- Wags a stuffed plush tail about 20 degrees to each side, 2.2 times a second, and must survive a child grabbing the tail.
- Datum: the tail's pivot axis, which runs fore and aft through the joint plane of two body shells; distances forward from the outer face of their rear wall; mm.
- Bearings: 4.2 holes, split along the joint plane, in the rear wall (0 to 1.5) and in a rib (18.45 to 19.55).
- Drive: a fork with a 2.9 gap, 27 to 31 forward, reaching in from the left to 6.3 from the joint plane. It swings about a pivot ahead of it and below: 3.0 up with 2.7 forward, 3.3 down with 2.3 back, tilting 6.5 degrees each way.
- Plush tail: rises 71 above the axis, about 38 thick; 10 of room behind the wall at the axis.
- Room inside the shells: 7 below the axis, down to the gearbox, and 7.5 above it.
- 100,000 a year.

The fork moves 3.0 mm up and 3.3 mm down, so a pin 8.8 mm off the axis gives asin(3.0/8.8) = 20 degrees one way and asin(3.3/8.8) = 22 degrees the other. Pin, arm, shaft and tail blade form one polypropylene moulding, a material that takes repeated bending.

The shaft is 4 mm thick and is laid into the split bearings. The arm in front of the rib and a collar behind the wall hold it lengthwise, with about 0.25 mm of play at each. The 2.5 mm pin reaches 2 mm past the fork in the middle of the stroke; at the top, where the fork has swung forward, it still fills 3.3 of the fork's 4 mm. A gusset stiffens its root.

The blade rises 54 mm and is 5 mm wide but only 1 mm thick, thin in the direction of the wag. If the tip is held while the root turns 20 degrees, it bends by 20 mm under about 0.2 N (3EI x 20/54³, E = 1,300 MPa). That puts 11 N mm on the root and little more than 1 N on the pin, so a tail held at its tip hardly loads the drive.

The model, in OpenSCAD:

```openscad
/*
Tail core. A Z of pin, arm and shaft, with the blade that stands in the tail. The blade is thin: it bends aside in a hand, and spares pin and fork.

x runs rearward, with the outer face of the shells' rear wall at x = 58; y is up and z to the left, both from the pivot axis.
*/

$fn = 96;

WALL = 1.5;
RIB_DRAFT = 0.6;
BODY_BACK = 58;
TAIL_PIN_W = 8.8;
TAIL_PIN_D = 2.5;
TAIL_SHAFT_D = 4;
TAIL_RIB_X = 39;
TAIL_CORE_L = 54;
TAIL_BLADE = [5, 1];
YOKE_X = 29;

TAIL_ARM_X = [TAIL_RIB_X - 3.5, TAIL_RIB_X - 0.9];
TAIL_PIN_X = YOKE_X - 4;

front = TAIL_ARM_X[0];
back = TAIL_ARM_X[1];
wide = TAIL_BLADE[0];
thick = TAIL_BLADE[1];
collar = BODY_BACK + 0.3;

// A rib that has this oblong outline at its tip and grows toward its root at z = 0.
module fin(x0, x1, y0, y1, radius, tip, draft = RIB_DRAFT) {
    height = abs(tip);
    mirror([0, 0, tip < 0 ? 1 : 0])
        hull()
            for (x = [x0 + radius, x1 - radius], y = [y0 + radius, y1 - radius])
                translate([x, y, 0])
                    cylinder(h = height, r1 = radius + height * tan(draft), r2 = radius);
}

module slot(length, width) {
    hull()
        for (way = [1, -1])
            translate([0, way * (length - width) / 2])
                circle(d = width);
}

union() {
    // shaft
    translate([front + 1, 0, 0])
        rotate([0, 90, 0])
            cylinder(h = collar + wide - front, d = TAIL_SHAFT_D);

    // arm
    for (w = [TAIL_PIN_W + 2.2, -3.2])
        fin(front, back, -2.8, 2.8, 0.5, w);

    // pin
    translate([TAIL_PIN_X, 0, TAIL_PIN_W])
        rotate([0, 90, 0])
            cylinder(h = front + 1 - TAIL_PIN_X, d = TAIL_PIN_D);

    // gusset of the pin
    rotate([90, 0, 0])
        linear_extrude(height = TAIL_PIN_D, center = true)
            polygon([
                [front + 1, 0],
                [front + 1, TAIL_PIN_W],
                [front - 1.5, TAIL_PIN_W],
                [front - 0.3, 0]
            ]);

    // collar
    for (way = [1, -1])
        fin(collar, collar + WALL, -3.2, 3.2, 0.5, way * 3.2);

    // blade
    translate([collar + 0.5 + wide / 2, TAIL_CORE_L / 2 - 1, 0])
        linear_extrude(height = thick, center = true)
            slot(TAIL_CORE_L + 2, wide);
}
```
